Cables come down into a robot's outer arm through a swivelling M36 conduit fitting on the elbow axis, and this part holds that fitting, the clamp below it, a circuit board and the cover's roof. Heights count from the arm casting's top, x from the elbow axis toward the nose: M4 threads in the casting at (−43.5, ±17) mm, two pillars with M4 threads at (40, ±38), 140 high; the fitting seats at 143, the clamp's centre line must lie on the axis, 34 mm from its mounting face, and the cover takes two M3 screws at (125, ±12), at 149.5; a port panel takes an M4 screw at (22, −35). The clamp has two M4 screws 33 mm apart, at 120; the board stands on four pressed-in M3 standoffs, 29 mm apart across and 35 mm in height, round a middle at 82; an M4 earth stud is pressed into the deck at (64, 0). A 60 mm square motor stands on the axis up to 56, another reaches 144 at x = 103 to 159. Hirers may pull the fitting sideways with 200 N, 62 mm above its seat; 300 a year.

Every mounting face can lie on one strip that climbs behind the motor and runs forward over it, so I cut it from 3 mm DC01, bend it four times and zinc plate it. The foot's two screw holes end 1.25 mm from a bend, which would pull them oval, so they are drilled after bending.

The leg's front face stands at x = −34. That puts the clamp's centre on the axis and leaves 4 mm to the motor. Clamp and board both mount on this leg.

A pull of 200 N acts 205 mm above the casting and makes 41 N m. The foot's screws, 34 mm apart, would see 1,200 N each from that, so the deck has ears that reach out to the pillars, 76 mm apart. The pull acts about midway between leg and pillars, and the pillars bend more easily, so the foot's screws keep at least half of that, 600 N each. Even the full 1,200 N is a quarter of the 5 kN that an M4 screw of class 8.8 bears. The deck also widens round the 36.5 mm hole to seat the fitting.

Past x = 78 the strip ramps up by 6.5 mm at 20°. Its end then clears the second motor by 2.5 mm and carries the cover's screws.

The part in build123d (millimetres):

```python
"""Arm bracket; z = 0 lies 30 below the arm casting's top."""

import math
from build123d import *

CLEARANCE = {3: 3.4, 4: 4.5, 5: 5.5, 8: 9}
BRACKET_SHEET = 3
STANDOFF_HOLE = 4.2
FITTING = 48
FITTING_RIM = (50, 4)
FITTING_THREAD = 36
CLAMP_SCREW_PITCH = 33
BASE_BRACKET_SCREW_Y = 105
BASE_CLAMP_Y = 87
BRAKE_BOARD_Z = 112
BRAKE_HOLE_PITCH = (29, 35)
ARM_RADIUS = 55
FRAME_HEIGHT = 30
PILLAR_X = 40
PILLAR_Y = 38
HUMP_TOP = 180
COVER_SCREW_X = 125
COVER_SCREW_Y = 12
USER_X = 22
USER_SCREW_Y = -35
BRACKET_TOE, BRACKET_LEG, BRACKET_DECK, BRACKET_TOP = -50, -34, 173, 179.5
BRACKET_RAMP_X, BRACKET_RAMP_ANGLE, BRACKET_END, BRACKET_WIDTH = 78, 20, 133, 48
BRACKET_SCREW_X, BRACKET_SCREW_Y, BRACKET_TOE_CUT, ARM_CLAMP_Z, ARM_EARTH_X = -43.5, 17, (4, 10), 150, 64


def tan(degrees):
    return math.tan(math.radians(degrees))


def corners(pitch, x=0.0, y=0.0):
    return [(x + i * pitch[0] / 2, y + j * pitch[1] / 2) for i, j in ((-1, -1), (1, -1), (1, 1), (-1, 1))]


BRACKET_RAMP_END = BRACKET_RAMP_X + (BRACKET_TOP - BRACKET_DECK) / tan(BRACKET_RAMP_ANGLE)
CLAMP_HOLES = [(s * CLAMP_SCREW_PITCH / 2, 0) for s in (-1, 1)]
BASE_BRACKET_HOLES, BASE_CLAMP_HOLES, ARM_CLAMP_HOLES = ([(x, y) for x, _ in CLAMP_HOLES] for y in (BASE_BRACKET_SCREW_Y, BASE_CLAMP_Y, ARM_CLAMP_Z))
BRAKE_HOLES = corners(BRAKE_HOLE_PITCH, 0, BRAKE_BOARD_Z)
PILLARS = [(PILLAR_X, s * PILLAR_Y) for s in (-1, 1)]
BRACKET_FEET = [(BRACKET_SCREW_X, s * BRACKET_SCREW_Y) for s in (-1, 1)]
COVER_SCREWS = [(COVER_SCREW_X, s * COVER_SCREW_Y) for s in (-1, 1)]
USER_TOP_SCREW = [(USER_X, USER_SCREW_Y)]
UNDER_FACE = (Align.CENTER, Align.CENTER, Align.MAX)
LEG = Plane((BRACKET_LEG, 0, 0), x_dir=(0, 1, 0), z_dir=(1, 0, 0))


def top(z):
    """A face at height z that looks up."""
    return Plane.XY.offset(z)


def under(z):
    """A face at height z that looks down."""
    return Plane((0, 0, z), x_dir=(1, 0, 0), z_dir=(0, 0, -1))


def holes(face, points, diameter, depth, lead_in=0.0):
    with Locations(face), Locations(*points):
        Cylinder(diameter / 2, depth, align=UNDER_FACE, mode=Mode.SUBTRACT)
        if lead_in:
            Cone(diameter / 2 - lead_in, diameter / 2 + lead_in, 2 * lead_in, align=UNDER_FACE, mode=Mode.SUBTRACT)


def bent_strip(face, middle, thickness):
    """The edge view of a bent sheet, from the corners of its middle line."""
    with BuildSketch(face) as strip:
        with BuildLine():
            FilletPolyline(*middle, radius=1.5 * thickness)
        trace(line_width=thickness)
    return strip.sketch


def arm_bracket_line():
    """The middle line of the arm's cable bracket, as (x, z)."""
    half = BRACKET_SHEET / 2
    foot, leg, deck, high = FRAME_HEIGHT + half, BRACKET_LEG - half, BRACKET_DECK - half, BRACKET_TOP - half
    return [(BRACKET_TOE, foot), (leg, foot), (leg, deck), (BRACKET_RAMP_X, deck), (BRACKET_RAMP_END, high), (BRACKET_END, high)]


def arm_bracket_edge():
    """One long edge of the bracket in plan: cut toe, a seat for the fitting, an ear over the pillar."""
    half, ear = BRACKET_WIDTH / 2, PILLAR_Y + 7
    return [(BRACKET_TOE, half - BRACKET_TOE_CUT[1]), (BRACKET_TOE + BRACKET_TOE_CUT[0], half), (-FITTING_RIM[0] / 2, half), (-FITTING / 4, PILLAR_Y),
            (PILLAR_X - 7, ear), (PILLAR_X + 7, ear), (PILLAR_X + 16, half), (BRACKET_END, half)]


with BuildPart() as bracket:
    extrude(bent_strip(Plane.XZ, arm_bracket_line(), BRACKET_SHEET), ARM_RADIUS, both=True)
    with BuildSketch():
        Polygon(*[(x, -y) for x, y in arm_bracket_edge()], *arm_bracket_edge()[::-1], align=None)
    extrude(amount=2 * HUMP_TOP, mode=Mode.INTERSECT)
    holes(under(FRAME_HEIGHT), BRACKET_FEET, CLEARANCE[4], BRACKET_SHEET)
    holes(top(BRACKET_DECK), PILLARS + USER_TOP_SCREW, CLEARANCE[4], BRACKET_SHEET)
    holes(top(BRACKET_DECK), [(0, 0)], FITTING_THREAD + 0.5, BRACKET_SHEET)
    holes(top(BRACKET_TOP), COVER_SCREWS, 3, BRACKET_SHEET)
    holes(LEG, ARM_CLAMP_HOLES, CLEARANCE[4], BRACKET_SHEET)
    holes(LEG, BRAKE_HOLES, STANDOFF_HOLE, BRACKET_SHEET)
    holes(top(BRACKET_DECK), [(ARM_EARTH_X, 0)], 4, BRACKET_SHEET)

result = bracket.part
```
